The rear edge of a curved sheet guard tends to bow out between its screws and let dust in. Please design what holds that edge down.

Heights are from the underside of the robot's base. The guard is 1.5 mm steel with an outside radius of 240 mm, from 25 to 283 mm high. Its edge is vertical, and 15 mm in from it are four clearance holes for M5, at 52, 120, 188 and 256 mm. Behind them are M5 threads in a cast rib. Button-head screws, 12 mm long, are already chosen, and at least 8 mm of them must reach the rib. A disc of 250 mm radius turns above 288 mm. The part is seen from outside. Two per robot, 600 a year.

A washer under each head would press at four points only, and the sheet could still bow over the 68 mm between them. One strip under all four heads spreads the force along the edge.

I cut it from 1.5 mm DC01 and roll it to 240 mm inside radius, so it lies flat on the guard. Strip and guard together take 3 mm of the screw, which leaves 9 mm for the rib. At 30 mm wide, with the holes on its centre line, it ends flush with the guard's edge. It runs from 28 to 280 mm, 3 mm short of the guard at top and bottom. The four holes are 5.5 mm. It is powder coated, as it is in view.

The part in CadQuery (millimetres):

```python
"""Cover strip."""

import math
import cadquery as cq

CLEAR = {3: 3.4, 4: 4.5, 5: 5.5, 6: 6.6, 8: 9, 10: 11, 12: 13.5, 16: 17.5, 20: 22}
DRUM_R, DRUM_T, DRUM_LOW, DRUM_HIGH = 238.5, 1.5, 25, 283
STRIP_W = 30
STRIP_SCREWS = (52, 120, 188, 256)


def rolled(r, t, sweep, low, high):
    """Sheet rolled round the z axis, symmetric about +y."""
    return (
        cq.Workplane("XZ")
        .polyline([(r, low), (r + t, low), (r + t, high), (r, high)])
        .close()
        .revolve(sweep, (0, 0), (0, 1))
        .rotate((0, 0, 0), (0, 0, 1), 90 - sweep / 2)
    )


STRIP_SHEET = (DRUM_R + DRUM_T, DRUM_T, math.degrees(STRIP_W / DRUM_R), DRUM_LOW + 3, DRUM_HIGH - 3)

screws = (
    cq.Workplane("XZ", origin=(0, DRUM_R, 0))
    .pushPoints([(0, z) for z in STRIP_SCREWS])
    .circle(CLEAR[5] / 2)
    .extrude(-5)
)

result = rolled(*STRIP_SHEET).cut(screws)
```
